- The moving rod of a linear actuator: it lifts a carriage by 100 mm.
- Datum: the pinion's axis, with the rod at the bottom of its stroke. Heights run up the rod.
- Pinion: module 1, 14 teeth, 20°, profile shift +0.3, its axis 12.3 mm from the rod's.
- Two guide bushes, from 11.6 to 31.6 mm above and below the datum. Bore 14 mm, with a flat 6 mm from the axis toward the pinion.
- The carriage's M6 screw meets the rod's end at +46.6 mm. A switch flag takes an M4 screw at the lower end.
- End stops: a 3 mm buffer, a 1 mm washer and a DIN 471 ring for a 14 mm shaft. They meet the bushes 2 mm beyond each end of the stroke.
- Room below: 160 mm.
- Load: 200 N rated, 850 N in a jam.
- 6,000 a year.

Bright C45 bar is turned, milled flat and toothed, then induction-hardened and ground, because it slides and meshes on the same surface. It is ground to 13.94 mm, with the flat 5.97 mm from the axis, for 0.06 mm of play in the bushes.

The teeth are cut into the flat. At the pitch line they are 9.7 mm wide, so a jam puts 850 / 9.7 = 88 N on each millimetre. They run out at the tail, but the top 14 mm stays uncut, where the upper stop sits.

The length is 15 mm above the bush, 63.2 over both bushes, 102 of travel and 9.8 for the lower stop and tail: 190 mm. It reaches 143.4 mm below the datum. The ring grooves are 13.4 mm across and 1.1 wide. Around the M6 thread the steel is thinnest at the flat, about 3 mm.

The part in FreeCAD (millimetres):

```python
"""Rack. Its top end is at z = 0, 46.6 mm above the brief's datum; Z runs up the rod, and the flat faces +Y."""

import math
import FreeCAD as App
import Part
from FreeCAD import Vector

PITCH = {3: 0.5, 4: 0.7, 5: 0.8, 6: 1}
PRESSURE_ANGLE = 20
BACKLASH = 0.05
RACK_M = 1
RACK_D = 14
RACK_FLAT = 6
BUSH_FLANGE_T = 2
BUSH_SEAT = 29.6
BUSH_FACE = BUSH_SEAT + BUSH_FLANGE_T
RACK_L, STROKE, RACK_PLAY = 190, 100, 0.06  # pressing the bushes in takes about 0.02 of this play
RACK_OUT, OVERRUN = 15, 2  # the load's end stands out of its bush at the bottom of the stroke; travel beyond each end of it
RACK_TOP = BUSH_FACE + RACK_OUT
RACK_PLAIN, RACK_TAP, RACK_TAP_L = 13, 6, 10  # the uncut top end, tapped for the load
TAIL_TAP, TAIL_TAP_L = 4, 8  # under the teeth, for a switch dog
RACK_PITCH_Y = RACK_FLAT - RACK_M
RACK_GAPS = [k * math.pi * RACK_M - RACK_TOP for k in range(int((RACK_TOP - RACK_PLAIN) / math.pi / RACK_M), -int((RACK_L - RACK_TOP) / math.pi / RACK_M) - 2, -1)]
BUFFER_T = 3
STOP_WASHER_T = 1
GROOVE_D = 13.4
GROOVE_W = 1.1
STOPS = [(OVERRUN - RACK_OUT, 1), (-RACK_TOP - BUSH_FACE - STROKE - OVERRUN, -1)]  # each buffer's face from the rack's top, and the way to its ring
GROOVES = [z + way * (BUFFER_T + STOP_WASHER_T + GROOVE_W / 2) for z, way in STOPS]


def slope(degrees):
    return math.tan(math.radians(degrees))


def face(points):
    return Part.Face(Part.makePolygon(points + points[:1]))


def turned(profile):
    """A body of revolution about Z from (radius, z) points."""
    return face([Vector(x, 0, z) for x, z in profile]).revolve(Vector(0, 0, 0), Vector(0, 0, 1), 360)


def ring(outside, bore, length, z):
    base = Vector(0, 0, z)
    return Part.makeCylinder(outside / 2, length, base).cut(Part.makeCylinder(bore / 2, length, base))


def drill_depth(d, thread):
    return thread + 3 * PITCH[d]


def tapped(d, thread):
    """A blind tapped hole with its countersink and the tap drill's point."""
    core, depth = (d - PITCH[d]) / 2, drill_depth(d, thread)
    return turned([(0, 0), (d / 2 + 0.2, 0), (d / 2, -0.2), (d / 2, -thread), (core, -thread), (core, -depth), (0, -depth - core / slope(59))])


def from_below(z):
    return App.Placement(Vector(0, 0, z), App.Rotation(Vector(1, 0, 0), 180))


r, flat = (RACK_D - RACK_PLAY) / 2, RACK_FLAT - RACK_PLAY / 2
gap, root = (math.pi * RACK_M / 2 + BACKLASH) / 2, RACK_PITCH_Y - 1.25 * RACK_M


def half(y):
    return gap + (y - RACK_PITCH_Y) * slope(PRESSURE_ANGLE)


rack = turned([(0, 0), (r - 0.5, 0), (r, -0.5), (r, 0.5 - RACK_L), (r - 0.5, -RACK_L), (0, -RACK_L)])
rack = rack.cut(Part.makeBox(RACK_D, RACK_D, RACK_L + 2, Vector(-RACK_D / 2, flat, -RACK_L - 1)))

gaps = []
for z in RACK_GAPS:
    profile = face([
        Vector(-r, root, z - half(root)),
        Vector(-r, RACK_FLAT, z - half(RACK_FLAT)),
        Vector(-r, RACK_FLAT, z + half(RACK_FLAT)),
        Vector(-r, root, z + half(root)),
    ])
    gaps.append(profile.extrude(Vector(2 * r, 0, 0)))
rack = rack.cut(gaps)

for z in GROOVES:  # grooves for the stops' DIN 471 rings
    rack = rack.cut(ring(RACK_D, GROOVE_D, GROOVE_W, z - GROOVE_W / 2))

rack = rack.cut(tapped(RACK_TAP, RACK_TAP_L))
rack = rack.cut(tapped(TAIL_TAP, TAIL_TAP_L).transformed(from_below(-RACK_L).toMatrix()))

result = rack
Part.show(result)
```
